- This part houses the bushes at one end of a lift arm, where the arm swings 52° on a 50 mm pin.
- Datum: the pin's axis, at the arm's mid-width.
- The arm is a box of two 6.35 mm side plates, with outer faces 40 mm either side of the datum.
- Two flanged bushes enter from the ends: 56 mm outside, 38 mm long under a flange 2.5 mm thick and 70 mm across.
- The fork around the joint is 98 mm wide inside.
- Worst load: 65 kN across the pin, at the joint nearest the lift cylinder's base.
- Outdoors, with mud and spray; the bushes need no grease.
- 240 pieces a year.

A side plate of 6.35 mm is too narrow a seat for a bush, so a tube through both plates carries the bushes and spreads the load. It is 91 mm long. With two bush flanges that makes 96 mm, which leaves 1 mm a side in the fork.

The outside is 80 mm and the bore 56 mm, so the wall is 12 mm. The boss stands 5.5 mm proud of each side plate, which gives a corner for the weld. The bushes fill 76 mm of the bore. At 65 kN the pin presses on them with 65 000 / (50 × 76) = 17 MPa.

It is turned from S355, the steel of the plates around it, with 1 mm chamfers to lead the bushes in. Welding would distort a finished seat, so stock is left in the bore and the 56 mm are cut in line afterwards.

The model, in build123d:

```python
"""Arm boss, drawn as it is after welding and boring. It is first turned with a bore of 55 mm, which leaves 0.5 mm a side to cut."""

from math import radians, sin, tan
from build123d import *

BOSS_D = 80
BOSS_L = 91
BUSH_D = 56


def outline(points):
    """A face through (x, y) or (x, y, corner radius)."""
    spots, runs = [Vector(*p[:2]) for p in points], []
    for k, p in enumerate(points):
        at, radius = spots[k], p[2] if len(p) > 2 else 0
        back, on = (spots[k - 1] - at).normalized(), (spots[(k + 1) % len(spots)] - at).normalized()
        half = radians(back.get_angle(on)) / 2
        runs.append([at + back * radius / tan(half), at + (back + on).normalized() * (radius / sin(half) - radius), at + on * radius / tan(half)] if radius else [at])
    edges = []
    for run, after in zip(runs, runs[1:] + runs[:1]):
        edges += [Edge.make_three_point_arc(*run)] if len(run) == 3 else []
        edges += [Edge.make_line(run[-1], after[0])] if (run[-1] - after[0]).length > 1e-6 else []
    face = Face(Wire(edges))
    return face if face.normal_at().Z > 0 else -face


def turned(profile, mode=Mode.ADD):
    """Revolves a profile of (diameter, z) about z."""
    revolve(Plane.XZ * outline([(d / 2, z) for d, z in profile]), Axis.Z, mode=mode)


outer = BOSS_D
bore = BUSH_D
length = BOSS_L
stock = 0

half = [(bore - stock, (length - stock) / 2 - 1), (bore + 2, length / 2), (outer - 2, length / 2), (outer, length / 2 - 1)]
with BuildPart() as part:
    turned([*half, *((d, -z) for d, z in reversed(half))])

result = part.part
```
